Coolant stands in the trough of a machine bed and must not leak at the two end plates. One end carries an outlet pipe's flange, the other a gear motor's. Please design the seal for both joints.

Measured from the common axis, the end plate's bore is 119 mm and the flanges are 170 mm across. Four M8 screws sit on a 148 mm circle, at 45 degrees to the vertical. Chips pass through the bore at the outlet end and must find no lip. After welding, the faces may be out of flat by 0.3 mm. The fluid is water-based coolant carrying oil, almost without pressure. We use 40 a year.

Oil in the coolant rules out natural rubber, so this is NBR. It is cut from flat sheet; 40 a year would not repay a mould.

The thickness follows from the welded faces. A 2 mm sheet squeezed by a fifth gives way 0.4 mm, which covers the 0.3 mm they may be out of flat. The joint then stands at 1.6 mm.

A full-face ring suits these flanges better than a narrow one inside the screws: it supports the flange out to its rim, so tightening does not tilt it. The bore is 126 mm, wider than the plate's. Rubber keeps its volume: squeezed by a fifth, a ring cut level with the plate at 119 mm would spread about 3 mm at each edge, and at the outlet that is a lip for chips. Cut at 126 mm, the rubber spreads about 2.7 mm and stays behind the plate's edge. Four 9 mm holes pass the screws and hold the ring in place during fitting. Between each hole and the bore, 6.5 mm of rubber remains as the sealing land, as much as outside the holes.

The part in build123d (millimetres):

```python
"""Flange gasket."""

from build123d import *

PIPE_D = 127
PIPE_WALL = 4
PIPE_FLANGE_D = 170
PIPE_BOLTS = 148
GASKET_T = 2
GASKET_ROOM = 3.5  # the squeezed rubber spreads into this, short of the plate's bore
CLEARANCE = {3: 3.4, 4: 4.5, 5: 5.5, 6: 6.6, 8: 9, 10: 11, 12: 13.5, 16: 17.5}
Z = Vector(0, 0, 1)
ORIGIN = Vector(0, 0, 0)
CUT = Mode.SUBTRACT
ON_BASE = (Align.CENTER, Align.CENTER, Align.MIN)


def rod(d, length, *starts, way=Z, mode=Mode.ADD):
    """Cylinders that run from their starts along a direction."""
    with Locations(*[Plane(start, z_dir=way) for start in starts or [ORIGIN]]):
        Cylinder(d / 2, length, align=ON_BASE, mode=mode)


def outline(points, plane=Plane.XY):
    """A sketch of one polygon; a third number rounds that corner."""
    with BuildSketch(plane) as sketch:
        Polygon(*[p[:2] for p in points], align=None)
        for p in points:
            if len(p) == 3:
                fillet(sketch.vertices().sort_by_distance((p[0], p[1], 0))[0], p[2])
    return sketch.sketch


def turned(profile, mode=Mode.ADD):
    """A profile of (diameter, z) points, revolved about z."""
    revolve(outline([(d / 2, z) for d, z in profile], Plane.XZ), Axis.Z, mode=mode)


def ring(outside, bore, z0, z1, edge=0):
    """A plain ring about z, with its four edges broken by edge."""
    if edge:
        turned([(bore + 2 * edge, z0), (outside - 2 * edge, z0), (outside, z0 + edge), (outside, z1 - edge),
                (outside - 2 * edge, z1), (bore + 2 * edge, z1), (bore, z1 - edge), (bore, z0 + edge)])
    else:
        turned([(bore, z0), (outside, z0), (outside, z1), (bore, z1)])


def circle(d, count, z=0, start=0):
    """Points evenly spaced on a bolt circle about z."""
    return [Vector(d / 2, 0, z).rotate(Axis.Z, start + 360 * k / count) for k in range(count)]


with BuildPart() as part:
    ring(PIPE_FLANGE_D, PIPE_D - 2 * PIPE_WALL + 2 * GASKET_ROOM, 0, GASKET_T)
    rod(CLEARANCE[8], GASKET_T, *circle(PIPE_BOLTS, 4, 0, 45), mode=CUT)

result = part.part
```
